- Job: hold the rubber-like buffer that stops a vehicle's spring-driven steering arm at the end of its swing.
- The buffer is 40 in diameter and 40 long, with an M8 stud 23 long. Its axis is level, 24 below the underside of a welded steel deck 20 thick, and the arm strikes it end-on, 130 from the steering pivot.
- If the arm is let go at the far lock, it brings an estimated 38 J and squeezes the buffer by about 18.
- Nothing may hang more than 60 below the deck, where the steering head turns.
- The deck can be cut to suit. A steel counterweight lies flat on it, partly above the lug, so nothing may stand proud of the deck's top.
- Indoor use, with knocks every day; 300 a year.

38 J over 18 mm is a mean force of 2.1 kN; if the buffer's force rises evenly, the peak is about 4.2 kN. It acts 24 below the deck, so the root sees 100 N m. A plate 50 wide and 20 thick has a section modulus of 3,333 mm³ there, which gives 30 MPa. That suits plain S235 and leaves room for harder blows.

The part is laser-cut, then drilled and tapped M8 right through; the 23 stud fills the whole thread. The face is 50 x 48, so the 40 buffer is backed all over, and it ends 48 below the deck. The lower corners are rounded by 8.

A 30 wide tab rises 16 into a slot in the deck. It sets the lug's place and angle before welding and takes the blow in shear. Since the deck is 20 thick, 4 remain above the tab for weld, which must end flush so that the counterweight lies flat.

The part in build123d (millimetres):

```python
"""Feeler buffer lug. The origin is on the buffer's axis, in the face that the buffer sits on; +y is up, and the deck's underside is at y = 24."""

from math import acos, sin, tan
from build123d import *

king_deck_z = 226
king_deck_t = 20
catch_lug_w = 50
catch_tab_w = 30
stub_z = 192
stub_t = 20
CUT = Mode.SUBTRACT
both = (-1, 1)


def outline(points, mode=Mode.ADD):
    """A face in the open sketch through (x, y) or (x, y, corner radius)."""
    corners = []
    for k, point in enumerate(points):
        here, r = Vector(point[:2]), point[2] if len(point) > 2 else 0
        a, b = ((Vector(points[(k + n) % len(points)][:2]) - here).normalized() for n in both)
        half = acos(max(-1, min(1, a.dot(b)))) / 2
        corners.append([here + a * (r / tan(half)), here + (a + b).normalized() * (r / sin(half) - r), here + b * (r / tan(half))] if r else [here])
    with BuildLine() as rim:
        for corner, following in zip(corners, corners[1:] + corners[:1]):
            if len(corner) == 3:
                ThreePointArc(*corner)
            if (following[0] - corner[-1]).length > 1e-6:
                Line(corner[-1], following[0])
    make_face(rim.edges(), mode=mode)


def holes(d, points, mode=CUT):
    with Locations(*points):
        Circle(d / 2, mode=mode)


def patch(x0, x1, y0, y1, r=0, mode=Mode.ADD):
    outline([(x0, y0, r), (x1, y0, r), (x1, y1, r), (x0, y1, r)], mode)


catch_z = stub_z + stub_t / 2

under = king_deck_z - catch_z
with BuildPart() as p:
    with BuildSketch():
        outline([(-catch_lug_w / 2, -under, 8), (catch_lug_w / 2, -under, 8), (catch_lug_w / 2, under), (-catch_lug_w / 2, under)])
        patch(-catch_tab_w / 2, catch_tab_w / 2, under, under + king_deck_t - 4)
        holes(8, [(0, 0)])
    extrude(amount=king_deck_t)

result = p.part
```
